Motors sold by parcel arrive with dirt in their power sockets, so each of 12,000 a year needs a cover that stays on in the box and that the customer pulls off by hand. The socket is a threaded round barrel, 38.1 mm across and 20.6 mm long, on a 44.5 mm square flange. The cover sees only handling and knocks, and is thrown away or kept after one use.

A soft push-on cap needs no thread of its own, and TPE can be injection moulded and stripped off its core. The grip is a 3 mm band at the closed end with a bore of 37.2 mm, which stretches 2.4 % over the barrel's thread. Toward the mouth the bore opens to 38.6 mm, so the cap starts on easily and tightens as it slides home.

The skirt covers 10.5 mm of the barrel, about half of it, which closes the socket and leaves room to get a finger under the edge. The cap is 41 mm across, inside the flange's outline. Its top is 1.5 mm thick. A button 9.5 mm across stands 2 mm up in the middle, hollow underneath so that its wall stays near 1.5 mm and does not sink.

The model, in CadQuery:

```python
"""Power cap."""

import cadquery as cq

POWER_SHELL = (44.5, 34.9, 38.1, 33, 20.6, 3.7)  # the size 24 socket: flange, hole spacing, barrel (1 1/2-18 UNEF), rear shell, barrel length, hole
POWER_CAP = (41, 12)
CAP_T, BUTTON_D, BUTTON_H = 1.5, 9.5, 2
CAP_GRIP, CAP_FIT = 3, 0.9  # the soft band that stretches 2.4 % over the thread


def outline(corners):
    """A sketch of straight sides; a corner's third number rounds it."""
    points = [corner[:2] for corner in corners]
    sketch = cq.Sketch().polygon(points + points[:1])
    for corner in corners:
        if len(corner) > 2:
            nearest = cq.selectors.NearestToPointSelector((corner[0], corner[1], 0))
            sketch = sketch.reset().vertices(nearest).fillet(corner[2])
    return sketch.reset()


def half_section(corners):
    """A sketch of (radius, height) corners, to be revolved about Z."""
    return cq.Workplane("XZ").placeSketch(outline(corners))


size = POWER_CAP
shell = POWER_SHELL

(diameter, height), grip = size, (shell[2] - CAP_FIT) / 2
radius, button, mouth = diameter / 2, BUTTON_D / 2, CAP_T - height
cap = half_section([(0, CAP_T + BUTTON_H), (button - 0.2, CAP_T + BUTTON_H, 1.2), (button, CAP_T, 0.4), (radius - 1.2, CAP_T), (radius - 1.1, CAP_T - 0.4),
                    (radius - 0.2, CAP_T - 0.4, 0.5), (radius, mouth), (grip + 0.7, mouth), (grip + 0.35, mouth + 0.8), (grip, -CAP_GRIP), (grip, 0, 0.5),
                    (button - CAP_T, 0, 0.5), (button - CAP_T - 0.2, BUTTON_H, 0.5), (0, BUTTON_H)]).revolve(360, (0, 0, 0), (0, 1, 0))

result = cap
```
